Each lift motor of a four-rotor uncrewed aircraft hangs from a flat plate under the end of a boom. Your part joins plate and boom. With four motors per aircraft we need 80 a year.

Datum: the boom's axis at the boom's end. The boom is a drawn tube, 50.8 mm across with a 0.8 mm wall. The plate's upper face lies 38.1 mm below the axis and takes four M4 screws from below, 18 mm apart along the boom and 20 mm across, centred 15 mm in from the end. A 5 mm pin at the same centre locates the part on the boom, and the plate on the part.

The rotor's axis is 62 mm beyond the boom's end. It lifts with up to 105 N and twists with 4.5 N m about the vertical. The load alternates with every flight and carries the motor's vibration. The plate is unscrewed to change a motor.

The rotor's lift acts 77 mm from the middle of this part, so it must resist 8.1 N m of tipping as well as 105 N. That calls for a long grip on the boom: a ring 30 mm long, bonded round the tube, with its outer face flush with the boom's end.

It is milled from 6061-T6. The bore is 51.0 mm, which leaves 0.2 mm for sliding on and for adhesive, and a 5.1 mm hole takes the locating pin.

A tower, 34 mm wide, reaches down to the plate and gives it a flat seat of 34 x 30 mm. Lift presses the plate against the seat's outer edge and pulls mostly on the two inner screws, with about 130 N each, which is little for M4. The threads are 9 mm deep, and their drilled holes end almost 3 mm short of the bore. Fillets of 7 mm blend the tower into the ring.

The model, in build123d:

```python
"""Motor saddle. Bonded and pinned on the boom's end; the motor's plate is screwed under its tower.

The origin lies on the boom's axis, 15 mm in from the boom's end; x runs along the boom and z up, so the tower points to -z.
"""

from typing import NamedTuple
from build123d import *

class Tube(NamedTuple):
    d: float
    wall: float

    @property
    def bore(self):
        return self.d - 2 * self.wall


ON_TUBE = 0.2
BOOM = Tube(50.8, 0.8)
PLATE_Z = -46
PLATE_T = 7.94
MOUNT_T, MOUNT_SCREWS, MOUNT_THREAD = 30, (18, 20), 9  # the saddle at each end of a boom, to which the motor's plate is screwed
MOUNT_DROP = -PLATE_Z - PLATE_T
SADDLE_BORE = BOOM.d + ON_TUBE
LEAD_IN = 0.3
SADDLE_RING = 54.6
SADDLE_WIDTH = 34
SADDLE_FILLET = 7
PIN_D = 5
PIN_PLAY = 0.1
SUBTRACT = Mode.SUBTRACT
ON = (Align.CENTER, Align.CENTER, Align.MIN)


def post(d, z0, z1):
    return Solid.make_cylinder(d / 2, z1 - z0, Plane((0, 0, z0)))


def grid(dx, dy):
    return [Pos(i * dx / 2, j * dy / 2) for i in (-1, 1) for j in (-1, 1)]


def saddle_outline(reach):
    """A ring round the boom with a tower, which reaches so far up from the axis."""
    with BuildSketch() as outline:
        Circle(SADDLE_RING / 2)
        with Locations((0, reach / 2)):
            Rectangle(SADDLE_WIDTH, abs(reach))
        fillet([v for v in outline.vertices() if abs(abs(v.X) - SADDLE_WIDTH / 2) < 0.01 and abs(v.Y) < abs(reach) - 1], SADDLE_FILLET)
    return outline.sketch


def rims(builder, d):
    return builder.edges().filter_by(GeomType.CIRCLE).filter_by(lambda edge: abs(2 * edge.radius - d) < 0.001)


with BuildPart() as saddle:
    with BuildSketch(Plane.YZ):
        add(saddle_outline(-MOUNT_DROP))
        Circle(SADDLE_BORE / 2, mode=SUBTRACT)
    extrude(amount=MOUNT_T / 2, both=True)
    chamfer(rims(saddle, SADDLE_BORE), LEAD_IN)
    with Locations([Pos(0, 0, -MOUNT_DROP) * p for p in grid(*MOUNT_SCREWS)]):
        Cylinder(2, MOUNT_THREAD, align=ON, mode=SUBTRACT)  # M4
        Cylinder(1.65, MOUNT_THREAD + 2, align=ON, mode=SUBTRACT)
    add(post(PIN_D + PIN_PLAY, -BOOM.d, 0), mode=SUBTRACT)

result = saddle.part
```
